Behind the swivel block of a glass-lifting head hangs one of two arms that carry the suction frame; this is the plain rear one, without a lock. It turns through 90 degrees each way on a fixed sleeve of 25.95 mm diameter, in a gap 12.6 mm wide between the block and the sleeve's collar. A flange lies 23 mm above the sleeve's axis. The arm's lower end is joined to the top of a level disc, 174 mm in diameter, 103 mm below the axis. With a pane held upright the two arms share 1,900 N square to their faces, plus a couple that loads each with 6 kN along its length. Dust is usual, and lubrication is not. One per machine makes 150 a year.

The load square to the face decides the section. Each arm takes 950 N at 103 mm from the disc: 98 N m on a plate 40 mm wide and 12 mm thick gives 98,000 / (40 x 12² / 6) = 102 MPa, and the 6 kN along the arm adds 13 MPa. If play put all the bending on one arm, the sum would be 217 MPa, still safe in S355.

A thickness of 12 mm leaves 0.3 mm on each side in the gap, enough to swing freely after plating. The top is a half circle of 20 mm radius about the axis, so it passes 3 mm below the flange at every angle.

The eye is 26.2 mm, with room for the zinc and a loose running fit, since the arm is only swung by hand. Beside it, 6 kN over (40 - 26.2) x 12 mm is 36 MPa. The straight foot is welded to the disc with a 26.1 mm bar through the eyes of both arms, so that they line up, and with the arms clamped against a tube on that bar, 86.6 mm long, which sets each 0.3 mm off the block. The bar alone would let an arm lean by 0.1 / 12 x 103 = 0.9 mm at the eye. Bar and tube are left in until the welds are cold. The eye is cut to its full size beforehand, and leaves nothing to ream.

CAD program (build123d, mm):

```python
"""Swing leg, drawn lying flat: the sleeve's axis is the z axis, and the foot points to -y.

SWING_Z and INDEX_Z are the heights of that axis and of the disc's top on the head, from a datum above both; only their difference counts here.
"""

import math
from build123d import *

LOCK_R = 62
SWING_Z = -149
SWING_LEG_W = 40
SWING_LEG_T = 12
SWING_SLEEVE = 26
INDEX_Z = -252


def corner(before, here, after):
    """Start, middle and end of the arc that rounds a corner (x, y, radius)."""
    point = Vector(*here[:2])
    if len(here) < 3:
        return point, point, point
    back, on = (Vector(*before[:2]) - point).normalized(), (Vector(*after[:2]) - point).normalized()
    half = math.radians(back.get_angle(on)) / 2
    return point + back * here[2] / math.tan(half), point + (back + on).normalized() * here[2] * (1 / math.sin(half) - 1), point + on * here[2] / math.tan(half)


def outline(*corners):
    """A face through corners (x, y) or (x, y, radius)."""
    arcs = [corner(corners[k - 1], c, corners[(k + 1) % len(corners)]) for k, c in enumerate(corners)]
    with BuildSketch() as face:
        with BuildLine():
            for (start, middle, end), following in zip(arcs, arcs[1:] + arcs[:1]):
                if start != end:
                    ThreePointArc(start, middle, end)
                if end != following[0]:
                    Line(end, following[0])
        make_face()
    return face.sketch


def holes(d, *centres):
    with Locations(*centres):
        Circle(d / 2, mode=Mode.SUBTRACT)


lock = False

half = SWING_LEG_W / 2
with BuildPart() as leg:
    with BuildSketch():
        add(outline((-half, INDEX_Z - SWING_Z), (half, INDEX_Z - SWING_Z), (half, half, half), (-half, half, half)))
        holes(SWING_SLEEVE + 0.2, (0, 0))
        if lock:
            holes(16, (0, -LOCK_R))  # tapped M16 x 1.5 for the index plunger
    extrude(amount=SWING_LEG_T)

result = leg.part
```
